- Closes the open back of a small worm gearbox, against dust and to keep grease in.
- Datum: output axis at x = y = 0. The motor lies toward -x, with its axis at y = 34.
- Land to cover: radius 35.5 about the datum; the worm tunnel up to y = 46.2 and x = 23.7; the nose to x = 29 between y = 27.4 and 40.6.
- Three ears, 15 wide: one centred on x = 1 up to y = 50.3, two at 41° either side of -y out to radius 40.8.
- M3 screws at (5, 47.3) and (±27.6, -25.7), on seats that stand 1 mm above the land. A soft gasket fills that gap.
- Keep clear of the motor flange (x below -31.1, y above 4.5) and its neck (x below -23.5, y above 22). Both are cut back to radius 34.3 about the datum.
- 50,000 a year, in garages.

The case already has raised seats that set the gasket's squeeze, so the cover needs no formed rim. A flat blank is enough: 1.2 mm DC01, pierced and blanked, then painted against rust.

The outline follows the land and the three ears. It stays 0.3 mm clear of the flange and the neck. Where those are cut back, the edge runs on as an arc of radius 34 mm, so the gasket is backed all round the wheel's room. Without that arc the seal would be interrupted beside the motor.

The outer corners of the ears are rounded to 1.5 mm, all others to 0.6 mm. The three holes are 3.4 mm, which leaves the M3 screws 0.2 mm all round for differences between blank and casting.

CAD program (build123d, mm):

```python
"""Gear cover."""

import functools
import math
from build123d import *

LENGTH = 166.6
WIDTH = 101
CAN_D = 63
CAN_L = 85
FLANGE_T = 6
CAP_T = 6
CAP_BOSS_H = 3
CENTRES = 34
LIP_R = WIDTH - CENTRES - CAN_D / 2
LIP_W = 1
LAND_R = 34
BACK_Z = -11
TUNNEL_R = 11
TUNNEL_END = 22.5
NOSE_R = 6.3
NOSE_END = 28.7
NECK_R = 16.3
EAR_W = 15
EAR_EDGE = 1.5
EAR_ANGLE = 41
EAR_R = 40.5
EAR_ARC = 40.8
TOP_EAR_X = 1
TOP_EAR_Y = 50.3
EAR_HOLE_IN = 3
EAR_HOLE_ASIDE = 4
EARS = [  # the middle of each ear's outer edge, with y outward; the side that its screw is on
    (Pos(TOP_EAR_X, TOP_EAR_Y), 1),
    (Rot(0, 0, 180 - EAR_ANGLE) * Pos(0, EAR_R), 1),
    (Rot(0, 0, 180 + EAR_ANGLE) * Pos(0, EAR_R), -1),
]
COVER_SCREWS = [tuple((ear * Pos(side * EAR_HOLE_ASIDE, -EAR_HOLE_IN)).position)[:2] for ear, side in EARS]
AT_BOSS = LENGTH - LIP_R
AT_END = AT_BOSS - CAP_BOSS_H
AT_CAP = AT_END - CAP_T
AT_CAN = AT_CAP - CAN_L
AT_FLANGE = AT_CAN - FLANGE_T
AT_NECK = 23.5
M3_HOLE = 3.4
COVER_T = 1.2
COVER_GAP = 0.3
COVER_CORNER = 0.6


def ear_outline(curved):
    """The outer edge of the two lower ears is an arc about the output axis."""
    with BuildSketch() as outline:
        with Locations((0, EAR_ARC - EAR_R if curved else 0)):
            Rectangle(EAR_W, 8, align=(Align.CENTER, Align.MAX))
        if curved:
            with Locations((0, -EAR_R)):
                Circle(EAR_ARC, mode=Mode.INTERSECT)
        fillet(outline.vertices().filter_by(lambda v: abs(v.X) > 1), EAR_EDGE)
    return outline.sketch


def back_face():
    """The housing's back face, clear of the flange and the neck."""
    flange, neck = (CENTRES - math.sqrt(r ** 2 - BACK_Z ** 2) - COVER_GAP for r in (CAN_D / 2, NECK_R))
    with BuildSketch() as outline:
        Circle(LIP_R)
        with Locations((-AT_FLANGE - 2, CENTRES + TUNNEL_R + LIP_W + 0.2)):
            Rectangle(AT_FLANGE + 2 + TUNNEL_END + LIP_W + 0.2, TUNNEL_R + LIP_W, align=(Align.MIN, Align.MAX))
        with Locations((-AT_FLANGE - 2, 0)):
            Rectangle(AT_FLANGE, CENTRES + 1, align=(Align.MIN, Align.MIN))
        with Locations((NOSE_END + 0.3, CENTRES)):
            Rectangle(NOSE_END, 2 * NOSE_R + 0.6, align=(Align.MAX, Align.CENTER))
        for k, (place, _) in enumerate(EARS):
            with Locations(place):
                add(ear_outline(curved=k > 0))
        for x, y in ((COVER_GAP - AT_FLANGE, flange), (COVER_GAP - AT_NECK, neck)):
            with Locations((x, y)):
                Rectangle(CAN_D, CAN_D, align=(Align.MAX, Align.MIN), mode=Mode.SUBTRACT)
        Circle(LAND_R)
    return outline.sketch


def sharp_corners(sketch):
    edges = sketch.face().outer_wire().order_edges()
    return [sketch.vertices().sort_by_distance(b @ 0)[0] for a, b in zip(edges[-1:] + edges[:-1], edges) if (a % 1).get_angle(b % 0) > 1]


@functools.cache
def cover_outline():
    with BuildSketch() as outline:
        add(back_face())
        fillet(sharp_corners(outline.sketch_local), COVER_CORNER)
    return outline.sketch


with BuildPart() as part:
    extrude(cover_outline(), amount=COVER_T, dir=(0, 0, 1))
    with Locations(*COVER_SCREWS):
        Hole(M3_HOLE / 2)

result = part.part
```
